We need a cover for the rear of a robot's turret. It keeps chips off a motor and a bank of plugs, and it must be an earthed screen, because the leads below are loose cores.

Take the waist axis as datum, x forward, heights from the cover's seat. The seat is 150 wide, narrows to 120 behind x −79 and ends in a 234 mm circle. In front stands an upright wall at x 45, 42 high. The turret is earthed, and its M4 threads, masked in anodising, lie at (36, ±68) and (−59, ±68).

Under the cover, a motor 60 square stands at x −68.1, its top 21 high. Between x −25 and 25, y ±50, leads arch up to 37. One lead with its small plug enters the front wall through a 12 mm hole at y −31, 21 high.

The cover comes off for service from above. There is no load but a hand's. Yearly need: 60.

The screen has to be metal, and its top has two levels. For 60 a year I mill it from 6061-T6 and need no forming tool.

The height follows what lies beneath. A crest 41 high covers the arched leads: with a 3 mm roof it is 38 high inside, 1 mm over them. Behind it and beside its rear end the top drops to 25, which leaves 22 inside and 1 mm over the motor. Ramps with rounded edges join the levels at the sides.

The side walls are 3 mm thick beside the widest part of the room. The front stays 0.3 mm off the upright wall, so the lid drops in without scraping. A notch 18 wide and 27 high in the front wall frees the single lead and its plug.

Four M4 screws run down through the full height, so all are reached from above. Their heads are sunk by half, in counterbores 2 mm deep. The outside is anodised, with the screw seats masked so that the screws earth the lid.

The model, in CadQuery:

```python
"""Turret lid. Its seat, the brief's height 0, lies at z = 163."""

import cadquery as cq


def mirrored(half):
    """A closed outline that is symmetric about its first axis, from the half on the plus side."""
    return [*half, *((u, -v, *rest) for u, v, *rest in reversed(half))]


CLEARANCE = {3: 3.4, 4: 4.5, 5: 5.5, 6: 6.6, 8: 9, 10: 11}
COUNTERBORE = {3: 6.5, 4: 8, 5: 10, 6: 11, 8: 15, 10: 18}
BLEND = 11
TIER, TIER_TOP, EDGE = 234, 160, 3
NOSE_BACK = 45
NOSE_WAY = (60, -31)                                         # where the single lead turns up inside the upright wall; the lid uses only its y
NOSE_WAY_Z, NOSE_WAY_BORE, HOOD_NOTCH = 184, (12, 20), 18    # height of its hole in that wall, the hole's diameter and depth, and the notch's width
BAY = mirrored([(39, 34, 11), (32, 50), (32, 72, 11), (-46, 72, 11), (-46, 56), (-130, 56)])
TIER_WALL = 6
HOOD_FOOT, HOOD_TOP, HOOD_DECK, HOOD_WALL = TIER_TOP + EDGE, 204, 188, 3
HOOD = mirrored([(NOSE_BACK - 0.3, 75, 3), (-66, 75, 6), (-79, 60, 9), (-130, 60)])
CREST_BACK, CREST_HALF, RAMP = -63, 50, (-48, -31)
HOOD_FRONT_SCREWS, HOOD_REAR_SCREWS, HOOD_SINK = [(36, -68), (36, 68)], [(-59, -68), (-59, 68)], 2
HOOD_CREST_ROOM = mirrored([(39, 50, 7), (29, 56), (29, 71, 7), (-27, 71, 7), (-27, 46), (-59, 46, 7)])


def slab(corners, start, end):
    """Extrudes a polygon of (x, y) or (x, y, corner radius) along Z, from start to end."""
    body = (
        cq.Workplane("XY", origin=(0, 0, start))
        .polyline([corner[:2] for corner in corners])
        .close()
        .extrude(end - start)
    )
    for x, y, *radius in corners:
        if radius:
            corner = cq.selectors.NearestToPointSelector((x, y, (start + end) / 2))
            body = body.edges(corner).fillet(radius[0])
    return body


def round_backed(corners, start, end, diameter, radius):
    """A slab trimmed to a disc, with the two corners at its round back rounded."""
    disc = cq.Workplane("XY", origin=(0, 0, start)).circle(diameter / 2).extrude(end - start)
    return slab(corners, start, end).intersect(disc).edges("|Z").edges("<X").fillet(radius)


def bolted(body, points, top, size, head):
    """Clearance holes down from a height, counterbored for the head."""
    return (
        body.copyWorkplane(cq.Workplane("XY", origin=(0, 0, top)))
        .pushPoints(points)
        .cboreHole(CLEARANCE[size], COUNTERBORE[size], head)
    )


half = HOOD[1][1] + 2
lid = round_backed(HOOD, HOOD_FOOT, HOOD_TOP, TIER, 4)

# the deck behind the crest, and a ramp down to it on each side
deck = cq.Workplane("XY").box(
    TIER + CREST_BACK, 2 * half, HOOD_TOP - HOOD_DECK, centered=(False, True, False)
).translate((-TIER, 0, HOOD_DECK))
above = 2 * HOOD_TOP - HOOD_DECK
ramp = (
    cq.Workplane("XZ", origin=(0, half, 0))
    .polyline([(-TIER, HOOD_DECK), (RAMP[0], HOOD_DECK), (2 * RAMP[1] - RAMP[0], above), (-TIER, above)])
    .close()
    .extrude(half - CREST_HALF)
    .edges("|Y").edges("<Z").edges(">X").fillet(EDGE + 1)
    .faces("<Y").edges().fillet(EDGE)
)
lid = lid.cut(deck).cut(ramp).cut(ramp.mirror("XZ"))

lid = lid.cut(round_backed(BAY, HOOD_FOOT, HOOD_DECK - HOOD_WALL, TIER - 2 * TIER_WALL, BLEND))
lid = lid.cut(slab(HOOD_CREST_ROOM, HOOD_FOOT, HOOD_TOP - HOOD_WALL))
notch = (
    cq.Workplane("XY", origin=(0, 0, HOOD_FOOT))
    .center(NOSE_BACK, NOSE_WAY[1])
    .rect(HOOD_NOTCH, HOOD_NOTCH)
    .extrude(NOSE_WAY_Z + NOSE_WAY_BORE[0] / 2 - HOOD_FOOT)
)
lid = lid.cut(notch)
lid = bolted(lid, HOOD_FRONT_SCREWS, HOOD_TOP, 4, HOOD_SINK)
lid = bolted(lid, HOOD_REAR_SCREWS, HOOD_DECK, 4, HOOD_SINK)

result = lid
```
